A hospital transport robot carries its battery on a shelf between two upright frame walls. This part bridges the walls and supports the shelf.

- The walls are 4 mm mild steel plate, with inner faces 342 mm apart.
- The shelf is 3 mm mild steel, 243 mm wide, with its underside 121 mm above the floor. It rests on the part.
- One part lies 130 mm ahead of the drive axle and one 80 mm behind it. The rear face of an upright floor flange is 146 mm ahead of the axle; stay behind it.
- Battery and shelf weigh about 18 kg. Allow almost three times that for bumps, all on one part: 500 N at mid-span.
- It must also hold the walls at their distance.
- Indoors, with occasional damp.
- 100 a year.

The part is a short beam that is joined to steel at both ends and along its top, so mild steel that welds to the walls and shelf is the plain choice. I saw it from 20 × 20 mm square tube with a 2 mm wall, 342 mm long, to fit between the walls.

With 500 N in the middle the moment is 500 × 342 / 4 = 42,750 N·mm. The tube's section modulus is 787 mm³, so the stress is 54 MPa, well below the steel's 235. A 20 × 5 flat would see over 500 MPa. A solid 20 mm bar would do, but weighs almost three times as much.

The flat top gives the shelf a 20 mm wide seat. The square ends meet the walls without any shaping, so two saw cuts finish the part before it goes into the welding jig.

The model, in CadQuery:

```python
"""Cross bar."""

import cadquery as cq

WALL_X = 171
CROSS_BAR = 20
TUBE_WALL = 2


def box_tube(width, height, length):
    """Along y, lying on z = 0."""
    return (
        cq.Workplane("XZ", origin=(0, 0, height / 2))
        .rect(width, height)
        .rect(width - 2 * TUBE_WALL, height - 2 * TUBE_WALL)
        .extrude(length / 2, both=True)
    )


def make_cross_bar():
    return box_tube(CROSS_BAR, CROSS_BAR, 2 * WALL_X)


result = make_cross_bar()
```
